- Right half of a robot's outer wall; meets the left half at y 0. Datum: ground under the drive axle, x forward, y left.
- Stay inside the bumpers' rubber: |x| 455, y −250.
- Drive wheel: 160 mm, centre x 0, z 80; at most 148 mm outside y −236.5. It rises 7 mm on bumps.
- Bumpers: rubber up to z 53.5 beyond |x| 305.5, its ends lapping outside the wall from |x| 285, at y −241.5; ledges up to z 52 beyond |x| 350.
- Scanners look out at z 146 to 214 at both ends, and over the wheel at x ±80, z 172 to 214.
- Cover on top, z 290: M4 at (±409, −135), (±209, −225).
- Nose (y, z): depth camera 90 × 25 at (0, 261); camera 17 at (−79, 260); receiver 18 × 20 at (−118, 262.5); charging block 94 × 71 at (0, 94).
- Tail: USB 8 × 16 at (−88, 264.5); network 16 × 15 at (−111.5, 264.5); battery switch at (0, 85).
- Side: antenna carrier, M4 at x −301.5 and −96.5, z 165.
- Corner lights, 11 mm high, at z 84.5.
- Screws: camera M2.5, 34 apart both ways; receiver M2.5, 35 apart upright; USB and network M3, 28 apart upright; hatch over the battery switch, M3 at (−41, 64) and (−41, 106).
- Welded in: the front scanner slot's roof, through slots at x 307 to 321 and, in the nose, y −109 to −87, z 233.5 to 239.5; its floor, let into the nose at y −100 to −82; the rear scanner's guards, through the tail as far as y −109, at z 144 to 146 and 234 to 236; the charging inlet's lug, through a slot at x −319 to −305, z 145 to 147.

A complete wall would be a closed ring, which cannot be taken off a press brake. Half a wall can, so this piece ends at y 0 and is butt welded to the other half. It is 2 mm DC01, laser cut with all its windows in the flat, then bent. Windows cost almost nothing that way, and a new sensor needs only a new cutting file.

One window is open at the bottom. Closed under the charging block, it would leave only 2.7 mm of sheet there, and until the halves are welded that would be a free finger 48 mm long, which about 8 N at its tip bends for good. So this window runs down to the lower edge; the block is held at its sides and does not need the strip. The left half needs the same opening, from y 0 to 47.8, which is asked of its designer.

The corners have a 100 mm radius, formed in small steps. A top flange cannot follow such a curve, so the 26 mm flanges stay on the straight runs, separated from the corners by slits. They carry the cover on self-clinching M4 nuts, since 2 mm is too thin for a good thread.

The wheel arch has an 85 mm radius, 5 mm more than the wheel. A bump lifts the wheel by 7 mm, more than that gap, but the tread then passes behind the wall, 1.5 mm clear of its inner face, and the narrower part outside it stays within the arch. Beyond |x| 304 the lower edge steps up to z 55, and to 56 round the corners. It therefore clears the bumper ledges by 3 and 4 mm and the rubber by at least 1.5 mm, and the wall can be lifted straight off.

CAD program (build123d, mm):

```python
"""Right skin."""

import math
from build123d import *

SIDES = (-1, 1)  # right, left
ENDS = (-1, 1)  # rear, front
CORNERS = [(end, side) for end in ENDS for side in SIDES]
SEAM = 0.1  # root gap of welds
CLEAR = {2.5: 2.9, 3: 3.4, 4: 4.5, 5: 5.5, 6: 6.6, 8: 9, 10: 11}  # ISO 273 clearance holes
LENGTH, WIDTH, CORNER = 850, 480, 100
NOSE, SIDE = LENGTH / 2, WIDTH / 2
CORNER_X, CORNER_Y = NOSE - CORNER, SIDE - CORNER  # centres of the corner arcs
GROUND = 25  # ground clearance
SKIN = 2
BEND = 2
SKIN_TOP, RIM = 290, 26  # top flanges: height and width
RELIEF_W, RELIEF_H, RELIEF_BACK = 3, 7, 5  # slits between flanges and corners
RIM_EAR = 145  # half width of the end flanges
HEM_X, HEM_END, HEM_CORNER = 304, 55, 56  # the lower edge steps up over the bumpers, 3 and 4 mm clear of their ledges
ARCH = 85
SLOT_Z = (146, 214)  # scanner slots
SLOT_WALL = {-1: 355, 1: 309}
SLOT_ROOF = {-1: 234, 1: 238}
SLOT_NOTCH = {-1: (68, 58, 234), 1: (52, 42, 230)}  # round the scanners: half widths and top
VISOR_HALF = 109
RECESS_HALF = 80
RECESS_Z = (172, 214)
RECESS_R = 1.5
LIGHT_Z, LIGHT_H, LIGHT_RUN = 84.5, 11, 10  # the light strips run on past each corner
ROOF_SLOT_Z, ROOF_SLOT_SIDE, ROOF_SLOT_NOSE = (233.5, 239.5), (307, 321), (-109, -87)  # the front roof's tabs are welded through these
LINER_TAB = (82, 100)  # the front slot's floor is let into the nose at each side
INLET_SLOT_X, INLET_SLOT_Z = (-319, -305), (145, 147)  # the inlet's lug is welded through this
COVER_SCREWS = [(e * 409, s * 135) for e, s in CORNERS] + [(e * 209, s * 225) for e, s in CORNERS]
CLINCH = {3: (4.2, 6.3, 1.5), 4: (5.4, 7.9, 2), 5: (6.4, 8.7, 2)}  # self-clinching nuts: hole, body, height
HOLDER_AT = (-199, 165)
TROUGH = (-93, 74)
TROUGH_W = 20
TROUGH_WALL = 2.5
HOLDER_PITCH = 205
SIDE_POCKET_AT = (200, 175)
SIDE_POCKET = (112, 52)
STOP_POCKET_AT = (96, 261)
STOP_POCKET = (80, 38)
BUTTON_HOLE = 16.2
DEPTH_CAMERA_Z = 261
DEPTH_CAMERA = (90, 25, 25)
WIDE_CAMERA_AT, WIDE_CAMERA_LENS, WIDE_CAMERA_PITCH = (-79, 260), 17, 34
RECEIVER_AT, RECEIVER, RECEIVER_PITCH = (-118, 262.5), (18, 20), 35
POWER_BUTTON_AT = (100, 259)
USB_AT, USB, NETWORK_AT, NETWORK, SOCKET_PITCH = (-88, 264.5), (8, 16), (-111.5, 264.5), (16, 15), 28
HATCH_Z = 85
HATCH_PITCH = (82, 42)
HATCH_OPENING = (68, 32)
CHARGER_Z = 94
CHARGER = (94, 71)
CHARGER_R = 1.5
HEIGHT = 295
WHEEL_D = 160
AXLE = WHEEL_D / 2


def moved(points, *origins):
    """A hole pattern repeated at each origin."""
    return [(u + x, v + y) for x, y in origins for u, v in points]


def grid(width, height):
    return [(u * width / 2, v * height / 2) for u, v in CORNERS]


def pair(pitch):
    """Two holes, one above the other."""
    return [(0, s * pitch / 2) for s in SIDES]


HOLDER_HOLES = [(e * HOLDER_PITCH / 2, 0) for e in ENDS]
SENSOR_HOLES = moved(grid(WIDE_CAMERA_PITCH, WIDE_CAMERA_PITCH), WIDE_CAMERA_AT) + moved(pair(RECEIVER_PITCH), RECEIVER_AT)
SOCKET_HOLES = moved(pair(SOCKET_PITCH), USB_AT, NETWORK_AT)


def span(u0, u1, v0, v1, radius=0, mode=Mode.ADD):
    """A rectangle between its four edges, in the open sketch."""
    with Locations(((u0 + u1) / 2, (v0 + v1) / 2)):
        if radius:
            RectangleRounded(abs(u1 - u0), abs(v1 - v0), radius, mode=mode)
        else:
            Rectangle(abs(u1 - u0), abs(v1 - v0), mode=mode)


def circles(points, diameter, mode=Mode.SUBTRACT):
    """Circles at the points, in the open sketch."""
    with Locations(*points):
        Circle(diameter / 2, mode=mode)


def formed(points, thickness, radius):
    """Section of a sheet that lies to the left of a line through the points, bent at the inner radius."""
    path = [Vector(p) for p in points]
    normals = [(b - a).normalized().rotate(Axis.Z, 90) for a, b in zip(path, path[1:])]
    pairs = list(zip(normals[:1] + normals, normals + normals[-1:]))
    other = [p + (m + n) * thickness / (1 + m.dot(n)) for p, (m, n) in zip(path, pairs)]
    with BuildSketch() as section:
        Polygon(*[(p.X, p.Y) for p in path + other[::-1]], align=None)
        for p, q, (m, n) in list(zip(path, other, pairs))[1:-1]:
            outer, inner = (p, q) if m.cross(n).Z > 0 else (q, p)
            fillet(section.vertices().sort_by_distance(inner)[0], radius)
            fillet(section.vertices().sort_by_distance(outer)[0], radius + thickness)
    return section.sketch


def plan(inset=0):
    """The shell seen from above."""
    with BuildSketch() as outline:
        RectangleRounded(LENGTH - 2 * inset, WIDTH - 2 * inset, CORNER - inset)
    return outline.sketch


def bare_skin():
    """The wall all round, with its top flanges."""
    relief_z = SKIN_TOP - RELIEF_H
    side_rim, end_rim = CORNER_X - RELIEF_BACK, CORNER_Y - RELIEF_BACK
    with BuildPart() as wall:
        with BuildSketch(Plane.XY.offset(GROUND)):
            add(plan())
            add(plan(SKIN), mode=Mode.SUBTRACT)
        extrude(amount=SKIN_TOP - 1 - GROUND)
        with BuildSketch(Plane.XY.offset(relief_z)):  # room for the flanges and their reliefs
            Rectangle(2 * (side_rim + RELIEF_W), 2 * WIDTH)
            Rectangle(2 * LENGTH, 2 * (end_rim + RELIEF_W))
        extrude(amount=RELIEF_H, mode=Mode.SUBTRACT)
        for plane, out, half in ((Plane.YZ, SIDE, side_rim), (Plane.XZ, NOSE, end_rim)):
            with BuildSketch(plane):
                add(formed([(out, relief_z), (out, SKIN_TOP), (out - RIM, SKIN_TOP)], SKIN, BEND))
                mirror(about=Plane.YZ)
            extrude(amount=half, both=True)
        with BuildSketch(Plane.XY.offset(SKIN_TOP)):
            for end in ENDS:
                span(end * (NOSE - RIM), end * (NOSE - 8), -RIM_EAR, RIM_EAR)
        extrude(amount=-SKIN)
        with BuildSketch(Plane.XY.offset(SKIN_TOP)):
            circles(COVER_SCREWS, CLINCH[4][0], Mode.ADD)
        extrude(amount=-SKIN, mode=Mode.SUBTRACT)
    return wall.part


def trough(grown=0, longer=0):
    """The antenna's bed: round at its tip, square at its foot."""
    tip, foot, half = TROUGH[0] + TROUGH_W / 2, TROUGH[1] + grown + longer, TROUGH_W / 2 + grown
    with BuildSketch() as outline:
        with Locations((tip, 0)):
            Circle(half)
        span(tip, foot, -half, half)
    return outline.sketch


hand = -1

with BuildPart() as wall:
    add(bare_skin())
    with BuildSketch(Plane.XZ):  # through both sides
        with Locations((0, AXLE)):
            Circle(ARCH)
        span(-ARCH, ARCH, 0, AXLE)
        span(-RECESS_HALF, RECESS_HALF, *RECESS_Z, radius=RECESS_R)
        for end in ENDS:
            span(end * HEM_X, end * LENGTH, 0, HEM_END)
        with Locations(HOLDER_AT):
            add(trough(TROUGH_WALL + 0.4, 12))
        circles(moved(HOLDER_HOLES, HOLDER_AT), CLINCH[4][0], Mode.ADD)
        span(*ROOF_SLOT_SIDE, *ROOF_SLOT_Z)
    extrude(amount=WIDTH, both=True, mode=Mode.SUBTRACT)
    with BuildSketch():  # the lower edge stands clear of the ledge round the corners
        for end, side in CORNERS:
            span(end * HEM_X, end * LENGTH, side * CORNER_Y, side * WIDTH)
    extrude(amount=HEM_CORNER, mode=Mode.SUBTRACT)
    with BuildSketch(Plane.XY.offset(LIGHT_Z)):  # light windows
        for end, side in CORNERS:
            span(end * (CORNER_X - LIGHT_RUN), end * LENGTH, side * (CORNER_Y - LIGHT_RUN), side * WIDTH)
    extrude(amount=LIGHT_H / 2, both=True, mode=Mode.SUBTRACT)
    for end in ENDS:
        with BuildSketch(Plane.XY.offset(SLOT_Z[0])):  # scanner slot, its ends square to the sheet
            past = max(SLOT_WALL[end] - CORNER_X, 0)
            root, tip = (SLOT_WALL[end] - past, CORNER_Y), (SLOT_WALL[end] + past, CORNER_Y + 2 * math.sqrt(CORNER**2 - past**2))
            half = [root, tip, (LENGTH, tip[1])]
            Polygon(*[(end * x, y) for x, y in half], *[(end * x, -y) for x, y in half[::-1]], align=None)
        extrude(amount=SLOT_Z[1] - SLOT_Z[0], mode=Mode.SUBTRACT)
        with BuildSketch(Plane.YZ.offset(end * NOSE)):  # notch round the scanner
            low, high, top = SLOT_NOTCH[end]
            Polygon((-low, SLOT_Z[1]), (low, SLOT_Z[1]), (high, top), (-high, top), align=None)
        extrude(amount=-end * SKIN, mode=Mode.SUBTRACT)
    with BuildSketch(Plane.YZ.offset(NOSE)):  # nose
        with Locations((0, DEPTH_CAMERA_Z)):
            SlotOverall(DEPTH_CAMERA[0] + 1, DEPTH_CAMERA[1] + 1)
        with Locations(STOP_POCKET_AT):
            SlotOverall(*STOP_POCKET)
        with Locations(RECEIVER_AT):
            RectangleRounded(RECEIVER[0] + 0.6, RECEIVER[1] + 0.6, 4.3)
        with Locations((0, CHARGER_Z)):
            RectangleRounded(CHARGER[0] + 1.6, CHARGER[1] + 1.6, CHARGER_R + 0.8)
        span(-CHARGER[0] / 2 - 0.8, CHARGER[0] / 2 + 0.8, 0, CHARGER_Z)  # open to the lower edge, where only a weak finger would be left
        circles([WIDE_CAMERA_AT], WIDE_CAMERA_LENS + 0.6, Mode.ADD)
        circles(SENSOR_HOLES, CLEAR[2.5], Mode.ADD)
        span(*ROOF_SLOT_NOSE, *ROOF_SLOT_Z)
        for side in SIDES:
            span(side * (LINER_TAB[0] - SEAM), side * (LINER_TAB[1] + SEAM), SLOT_Z[0] - SKIN - SEAM, SLOT_Z[0])
    extrude(amount=-SKIN, mode=Mode.SUBTRACT)
    with BuildSketch(Plane.YZ.offset(-NOSE)):  # tail
        for low, high in ((SLOT_ROOF[-1] - SEAM, SLOT_ROOF[-1] + SKIN + SEAM), (SLOT_Z[0] - SKIN - SEAM, SLOT_Z[0])):
            span(-VISOR_HALF - SEAM, VISOR_HALF + SEAM, low, high)  # the liner's guards come through here
        circles([POWER_BUTTON_AT], BUTTON_HOLE, Mode.ADD)
        for spot, (width, height) in ((USB_AT, USB), (NETWORK_AT, NETWORK)):
            with Locations(spot):
                Rectangle(width + 0.6, height + 0.6)
        circles(SOCKET_HOLES, CLEAR[3], Mode.ADD)
        with Locations((0, HATCH_Z)):
            RectangleRounded(*HATCH_OPENING, 4)  # reaches the battery's switch
        circles(moved(grid(*HATCH_PITCH), (0, HATCH_Z)), CLINCH[3][0], Mode.ADD)
    extrude(amount=SKIN, mode=Mode.SUBTRACT)
    with BuildSketch(Plane.XZ.offset(-SIDE)):  # switch pocket, on the left only
        with Locations(SIDE_POCKET_AT):
            SlotOverall(*SIDE_POCKET)
    extrude(amount=SKIN, mode=Mode.SUBTRACT)
    with BuildSketch(Plane.XZ.offset(SIDE)):  # weld slot, on the right only
        span(*INLET_SLOT_X, *INLET_SLOT_Z)
    extrude(amount=-SKIN, mode=Mode.SUBTRACT)
    with BuildSketch():  # seams at nose and tail: the brake cannot close a whole ring
        span(-LENGTH, LENGTH, hand * SEAM / 2, hand * WIDTH)
    extrude(amount=HEIGHT, mode=Mode.INTERSECT)

result = wall.part
```
